The bottom plate of an underwater robot hangs from its chassis on four M8 studs, and at each stud a part must join stud and plate firmly. The plate is 3 mm aluminium with a 9 mm hole; an M8 × 16 screw comes up through it from below, the stud comes down on the same axis, and the chassis nuts start at least 54 mm above the plate's upper face. Slide rails under the plate pass the machine's weight up this way, up to 290 N at one stud, in chlorinated water, and 600 are needed a year.

Screw and stud share an axis, so one M8 thread right through serves both, and the part becomes a simple turned sleeve.

Its height follows from the threads. The screw loses 3 mm in the plate and enters by 13 mm. The stud gets another 13 mm, and 2 mm between their tips keep them from jamming against each other. That makes 28 mm, well below the chassis nuts. Thirteen millimetres are 1.6 diameters, ample for 290 N.

The outside is 20 mm. Inside its chamfer and around the 9 mm hole this leaves about 220 mm² on the plate, so the weight presses with only 1.3 MPa. I use 316, because the thread stays wet for years and must still come undone.

The part in CadQuery (millimetres):

```python
"""Threaded block."""

import cadquery as cq

piece = (
    cq.Workplane("XY")
    .circle(20 / 2)
    .extrude(28)
    .faces("<Z").edges().chamfer(0.5)
    .faces(">Z").edges().chamfer(1)
    .faces(">Z").workplane().hole(8)
)

result = piece
```
